The head swings about a robot's fifth axis and carries the last reducer. Origin at the wrist centre; y along the fifth axis, x towards the tool.

- Swing reducer: 200 mm body, face at y = -110, 24 M6 on 214 mm.
- Opposite support: 95 mm bearing at y = 82 to 100, and an 85 mm lip seal beside it on the inner side.
- Last reducer: 150 mm spigot, face at x = 150, twelve M8 on 186 mm.
- Gear shaft parallel to y at x = 92: 47 mm bearings at y = 52 to 66 and 82 to 96. Its 44 mm bevel gear drives an equal one on the x axis.
- Spur gears of 96 mm at y = 106 to 124, at x = 0 and 92, in grease.
- Inside the head stands a fixed barrel of 112 mm, up to y = 64, on a neck 90 mm high. Below y = 10 the barrel widens, to 120 mm at y = -24, where it stands on a 190 mm flange with screw heads up to y = -14.

Swing ±125°. Peak torque 3,400 N m; tool load 210 kg. IP67. 200 a year.

The head is a fork: a ring on the swing reducer's side, a gear case on the other, and a front plate that joins them. There is little room for section, so I take ductile iron, more than twice as stiff as aluminium. Sand casting forms the closed shapes, and machining comes from three sides.

The ring is 228 mm outside, which leaves 14 mm of wall round the 200 mm bore for the M6 threads.

The gear shaft's housing is 62 mm across. It keeps over 7 mm of wall round the 47 mm bearings and clears the barrel by 4 mm. Left fully round, though, it would run 0.6 mm into the neck at full swing: its near side would come down to 92 × sin 125° - 31 = 44.4 mm from the neck's middle, and the neck reaches 45 mm. So the housing has a flat on each of the two sides that face the neck at full swing, 28 mm from the housing's axis, from its closed end up to y = 25; that gives 2 mm of air and leaves 4 mm of wall round the bevel gear's room. The boss round the lip seal stops 5 mm short of the barrel's end.

The support bearing and the gear shaft are both bored from the gear case's open side, so one set-up fixes the 92 mm between the spur gears. That side ends in a flat face at y = 134 for a cover. The room leaves 3 mm round the gears.

The part in CadQuery (millimetres):

```python
"""Wrist head."""

import cadquery as cq
from math import acos, cos, radians, sin, tan

WAYS = {"+X": (1, 0, 0), "+Y": (0, 1, 0), "-Y": (0, -1, 0)}
PITCH = {5: 0.8, 6: 1, 8: 1.25}  # ISO 261
CIRCLIPS = {47: (48.5, 0.8, 0.95)}  # light single-turn rings, by bore: groove diameter, thickness, groove width


def spot(axis, level, u=0, v=0):
    """A point at a level along an axis; u and v are the other two coordinates, in the order x, y, z."""
    return {"X": (level, u, v), "Y": (u, level, v)}[axis[-1]]


def polar(radius, angle, about=(0, 0)):
    return about[0] + radius * cos(radians(angle)), about[1] + radius * sin(radians(angle))


def circle_of(count, pcd, first=0):
    return [polar(pcd / 2, first + 360 * k / count) for k in range(count)]


def grid(us, vs):
    return [(u, v) for u in us for v in vs]


def oblong(u0, u1, v0, v1, radius=0):
    return [(u, v, radius) if radius else (u, v) for u, v in ((u0, v0), (u1, v0), (u1, v1), (u0, v1))]


def centred(width, height):
    return oblong(-width / 2, width / 2, -height / 2, height / 2)


def outline(sketch, corners):
    """Draws a closed wire through corners (u, v) or (u, v, radius)."""
    points, turns = [cq.Vector(*c[:2]) for c in corners], []
    for k, (corner, here) in enumerate(zip(corners, points)):
        if len(corner) < 3:
            turns.append((here, None, here))
            continue
        back, on = (points[k - 1] - here).normalized(), (points[(k + 1) % len(points)] - here).normalized()
        half = acos(back.dot(on)) / 2
        leg, rise = corner[2] / tan(half), corner[2] / sin(half) - corner[2]
        turns.append((here + back * leg, here + (back + on).normalized() * rise, here + on * leg))
    last = turns[0][2]
    sketch = sketch.moveTo(last.x, last.y)
    for first, crown, following in turns[1:] + turns[:1]:
        if (first - last).Length > 1e-6:
            sketch = sketch.lineTo(first.x, first.y)
        if crown is not None:
            sketch = sketch.threePointArc((crown.x, crown.y), (following.x, following.y))
        last = following
    return sketch.close()


def prism(corners, axis, at, height):
    """Extrudes an outline from a point along +X or +Y."""
    if axis[-1] == "X":
        return outline(cq.Workplane("YZ", origin=at), corners).extrude(height)
    return outline(cq.Workplane("XZ", origin=at), corners).extrude(-height)


def pad(corners, axis, start, end, edge=0):
    """Extrudes an outline along an axis; edge rounds both of its ends."""
    feature = prism(corners, axis, spot(axis, start), end - start)
    return feature.faces(f"<{axis} or >{axis}").edges().fillet(edge) if edge else feature


def revolved(profile, at, way):
    """Revolves a profile of (radius, level) or (radius, level, fillet), with its levels measured from a point."""
    body = outline(cq.Workplane("XZ"), profile).revolve(360, (0, 0, 0), (0, 1, 0))
    return body.val().moved(cq.Location(cq.Plane(at, normal=WAYS[way])))


def turned(profile, axis, about=(0, 0)):
    """Revolves a profile of (radius, level) or (radius, level, fillet) about an axis."""
    return revolved(profile, spot(axis, 0, *about), "+" + axis)


def peg(d, start, end):
    """Extrudes a circle along the y axis."""
    return cq.Workplane("XZ", origin=(0, start, 0)).circle(d / 2).extrude(start - end)


def tapped(pattern, way, level, size, length):
    """Tapped holes, drilled three pitches deeper than their thread."""
    r, depth = size / 2, length + 3 * PITCH[size]
    core = r - PITCH[size] / 2
    profile = [(0, 1), (r, 1), (r, -length), (core, -length), (core, -depth), (0, -depth - 0.6 * core)]
    return cq.Compound.makeCompound([revolved(profile, spot(way, level, *p), way) for p in pattern])


def seat(at, way, d, height, fit=False):
    """A round seat, from its floor up, with a chamfer at its mouth if something fits into it."""
    r = d / 2
    if not fit:
        return revolved(oblong(0, r, 0, height + 0.5), at, way)
    lead = SEAT_LEAD * (1 if height > 8 else 0.5)
    return revolved([(0, 0), (r, 0), (r, height - lead), (r + lead + 0.5, height + 0.5), (0, height + 0.5)], at, way)


def land(at, way, corners, height):
    """A milled flat."""
    return prism(corners, way, at, height + 0.5).val()


def clip_groove(at, way, bore):
    """A groove for a circlip, from its lower flank up."""
    d, _, width = CIRCLIPS[bore]
    return revolved(oblong(0, d / 2, 0, width), at, way)


STOCK, SKIM = 3, 1.5  # on the machined faces of castings, and on the spot face round a bore's mouth
SEAT_LEAD = 1
BONDED = 0.02
J5_CASE_BOLTS = circle_of(24, 214, 7.5)
J6_CASE_BOLTS = circle_of(12, 186, 15)
BEARINGS = {"6204": (20, 47, 14)}  # ISO 15
SHAFT_SEAL = (45, 72, 8)
PIVOT_SEAL = (70, 85, 8)
SEAL_SEAT = SHAFT_SEAL[2] + SEAT_LEAD
CROSS_BEARINGS = (52, 82)
WRIST_SPUR = (2, 46)  # module, teeth
LAY_X = WRIST_SPUR[0] * WRIST_SPUR[1]
CLIP_Y = CROSS_BEARINGS[1] + BEARINGS["6204"][2]  # the circlip takes the bevel gear's thrust
PIVOT_Y, PIVOT_BOSS = 82, (106, 69)  # where the support bearing starts; diameter and inner face of the boss round its lip seal
RING_Y, RING_R = (-110, -64), 114
CASE_Y = (75, 134)
CASE_R = 65
CASE_ROOM_R = 51
CASE_FLOOR = 102
CASE_ROOM = oblong(-CASE_ROOM_R, LAY_X + CASE_ROOM_R, -CASE_ROOM_R, CASE_ROOM_R, CASE_ROOM_R - 4)
HEAD_PLATE = [(-108, -58, 20), (-52, -101, 40), (60, -101, 40), (128, -62, 15), (128, 62, 15), (60, 101, 40), (-52, 101, 40), (-108, 58, 20)]
HEAD_WEB = [(70, -84), (135, -56), (135, 56), (70, 84)]
HEAD_PLATE_X, MITRE_HOUSING_R = (129, 150), 31
SWING, NECK_FLAT = 125, (28, 25)  # the housing's flats clear the neck at full swing: distance from the housing's axis, and upper end
LID_SCREWS = [*(polar(60, a) for a in (135, 225)), *(polar(60, a, (LAY_X, 0)) for a in (45, -45)), *grid([LAY_X / 2], [-58, 58])]
HEAD_CUTS = {
    "front": land((HEAD_PLATE_X[1], 10, 0), "+X", centred(290, 220), STOCK),
    "spigot": seat((HEAD_PLATE_X[1] - 7, 0, 0), "+X", 150, 7, True),
    "J6": tapped(J6_CASE_BOLTS, "+X", HEAD_PLATE_X[1], 8, 14),
    "ring face": seat((0, RING_Y[0], 0), "-Y", 236, STOCK),
    "ring": seat((0, RING_Y[1] + 1, 0), "-Y", 200, 47, True),
    "J5": tapped(J5_CASE_BOLTS, "-Y", RING_Y[0], 6, 16),
    "lid face": land((LAY_X / 2, CASE_Y[1], 0), "+Y", centred(LAY_X + 2 * CASE_R + 10, 2 * CASE_R + 10), STOCK),
    "pivot face": seat((0, CASE_FLOOR - SKIM, 0), "+Y", 100, SKIM + 1),
    "pivot": seat((0, PIVOT_Y - 0.5, 0), "+Y", 95 + BONDED, CASE_FLOOR - SKIM - PIVOT_Y + 0.5, True),
    "seal": seat((0, PIVOT_Y - 0.5 - SEAL_SEAT, 0), "+Y", PIVOT_SEAL[1], SEAL_SEAT, True),
    "lay way": seat((LAY_X, 30, 0), "+Y", 44.5, CASE_FLOOR - 30),
    "lay face": seat((LAY_X, CASE_FLOOR - SKIM, 0), "+Y", 56, SKIM),
    "lay": seat((LAY_X, 52, 0), "+Y", 47 + BONDED, CASE_FLOOR - SKIM - 52, True),
    "circlip": clip_groove((LAY_X, CLIP_Y, 0), "+Y", 47),
    "lid": tapped(LID_SCREWS, "+Y", CASE_Y[1], 5, 13)}


def gear_case(front):
    return [(-CASE_R, -CASE_R, CASE_R - 8), (front, -CASE_R, 36), (front, CASE_R, 36), (-CASE_R, CASE_R, CASE_R - 8)]


def head_casting():
    head = (
        pad(HEAD_PLATE, "X", HEAD_PLATE_X[0], HEAD_PLATE_X[1] + STOCK)
        .union(pad(gear_case(HEAD_PLATE_X[1] + 2 - (HEAD_PLATE_X[1] - HEAD_PLATE_X[0]) + (HEAD_PLATE_X[1] - HEAD_PLATE_X[0])), "Y", CASE_Y[0], CASE_Y[1] + STOCK, edge=2.5))
        .union(turned([(0, RING_Y[0] - STOCK), (RING_R, RING_Y[0] - STOCK), (RING_R, RING_Y[1], 4), (0, RING_Y[1])], "Y"))
        .union(turned([(0, PIVOT_BOSS[1]), (PIVOT_BOSS[0] / 2, PIVOT_BOSS[1], 3), (PIVOT_BOSS[0] / 2 + 3, CASE_Y[0] + 1), (0, CASE_Y[0] + 1)], "Y"))
        .union(pad(HEAD_WEB, "Y", RING_Y[0] + 4, RING_Y[1] - 4))
        .union(turned([(0, -12), (MITRE_HOUSING_R, -12, 16), (MITRE_HOUSING_R, CASE_Y[0] + 5), (0, CASE_Y[0] + 5)], "Y", (LAY_X, 0)))
        .union(pad(oblong(1 - MITRE_HOUSING_R, CASE_Y[0] + 5, 1 - MITRE_HOUSING_R, MITRE_HOUSING_R - 1, 16), "X", LAY_X + 6, HEAD_PLATE_X[0] + 2))
    )
    neck_flat = pad(oblong(NECK_FLAT[0], MITRE_HOUSING_R + 9, -MITRE_HOUSING_R, MITRE_HOUSING_R), "Y", -12, NECK_FLAT[1], edge=2)
    for turn in (270 - SWING, SWING - 270):  # square to the neck at each end of the swing
        head = head.cut(neck_flat.rotate((0, 0, 0), (0, 1, 0), turn).translate((LAY_X, 0, 0)))
    return (
        head.cut(pad(CASE_ROOM, "Y", CASE_FLOOR, CASE_Y[1] + 20, edge=3))
        .cut(peg(194, RING_Y[0] - 10, RING_Y[1] + 1))
        .cut(peg(PIVOT_SEAL[1] - 2 * STOCK, PIVOT_BOSS[1] - 1, CASE_FLOOR + 1))
        .cut(turned([(0, -4), (24, -4, 10), (24, 34, 3), (0, 34)], "Y", (LAY_X, 0)))
        .cut(turned([(0, LAY_X + 9), (24.5, LAY_X + 9, 4), (24.5, 160), (0, 160)], "X"))
    )


def make_wrist_head():
    return cq.Workplane(obj=head_casting().val().cut(*HEAD_CUTS.values())).clean()


result = make_wrist_head()
```
